Two bars press a HEPA filter against its seat inside the wall of an air shower. Design the bar.

Datum: middle of the filter's front face; x across, y up.
- The filter is 600 x 600 mm. Only its frame, 20 mm wide, may be loaded; the paper begins 4 mm behind the front face.
- M6 rods stand at x ±330, at y 190 for one bar and y -190 for the other. They end 28.6 mm before the front face.
- A stop nut on each rod, 10 mm across flats, sets the bar's depth from behind. A wing nut, 8 mm thick, tightens it from the front by hand.
- Load: the gasket's 34,800 mm² at an assumed 50 kPa is 1,740 N, or 435 N per rod. Allow 450 N.
- The bar goes in and out through an opening 800 mm wide.
- It lies in filtered air and must shed no particles.
- 10 to 35 °C; 1,200 a year.

The rods stand outside the filter, so the bar is bent over the frame's edges. From rod to the middle of the frame's side is 40 mm, which gives 450 x 40 = 18,000 N mm all the way between the sides.

A flat strip 25 x 2 mm would see 18,000 / 16.7 = 1,080 MPa and fold up. The same sheet bent into a channel 25 mm wide and 16 mm high has a section modulus of 243 mm³ and sees 74 MPa.

The channel's open side faces the filter. Its two edges bear on the frame, and the stop nuts fit between them, in 21 mm. The wing nuts press on the flat back. Bar and nut take 24 of the 28.6 mm of rod.

A length of 690 mm leaves 15 mm beyond each rod and passes the 800 mm opening. The holes are 6.6 mm.

The bar lies in filtered air, where plating could flake, so it is passivated stainless 304, laser-cut and folded.

The model, in build123d:

```python
"""Filter clamp bar. The origin is the middle of its flat back, which lies 16 mm before the filter's front face, at y 190 or -190; x runs across, y up and z toward the filter."""

import math
from build123d import *

HEAVY = 2
CLEAR = {3: 3.4, 4: 4.5, 5: 5.5, 6: 6.6}  # clearance holes
ROD_Y = 330
BAR_L = 2 * (ROD_Y + 15)
BAR_W = 25
BAR_H = 16
Z = Vector(0, 0, 1)
CUT = Mode.SUBTRACT
BOTH = (-1, 1)


def at(point, way, x_dir=None):
    """A place whose z axis points along way."""
    return Location(Plane(origin=point, x_dir=x_dir, z_dir=way))


def holes(d, points, way=Z, reach=5):
    """Holes in the piece in hand, reach to each side of the points."""
    with Locations(*[at(Vector(*p), way) for p in points]):
        Cylinder(d / 2, 2 * reach, mode=CUT)


def folded(points, t):
    """Section of a sheet t thick that lies to the left of the points. A corner's inside radius is t, or its third number."""
    spots = [Vector(*p[:2]) for p in points]
    ways = [(b - a).normalized() for a, b in zip(spots, spots[1:])]
    lefts = [Z.cross(w) for w in ways]
    with BuildSketch() as section:
        with BuildLine():
            for face in (0, t):
                here = spots[0] + lefts[0] * face
                for k in range(1, len(spots) - 1):
                    hand = math.copysign(1, ways[k - 1].cross(ways[k]).Z)
                    radius = (points[k][2] if len(points[k]) > 2 else t) + t * (hand > 0)
                    setback = radius * math.tan(math.radians(ways[k - 1].get_angle(ways[k])) / 2)
                    centre, arm = spots[k] - ways[k - 1] * setback + lefts[k - 1] * hand * radius, face - hand * radius
                    arc = [centre + n * arm for n in (lefts[k - 1], (lefts[k - 1] + lefts[k]).normalized(), lefts[k])]
                    Line(here, arc[0])
                    ThreePointArc(*arc)
                    here = arc[2]
                Line(here, spots[-1] + lefts[-1] * face)
            for k in (0, -1):
                Line(spots[k], spots[k] + lefts[k] * t)
        make_face()
    return section.sketch


def both_sides(half):
    """The points of a symmetric section, from those of its right half."""
    return [(-p[0], *p[1:]) for p in reversed(half)] + list(half)


with BuildPart() as bar:
    extrude(Plane.YZ * folded(both_sides([(BAR_W / 2, 0), (BAR_W / 2, BAR_H)]), HEAVY), BAR_L / 2, both=True)
    holes(CLEAR[6], [(s * ROD_Y, 0) for s in BOTH])

result = bar.part
```
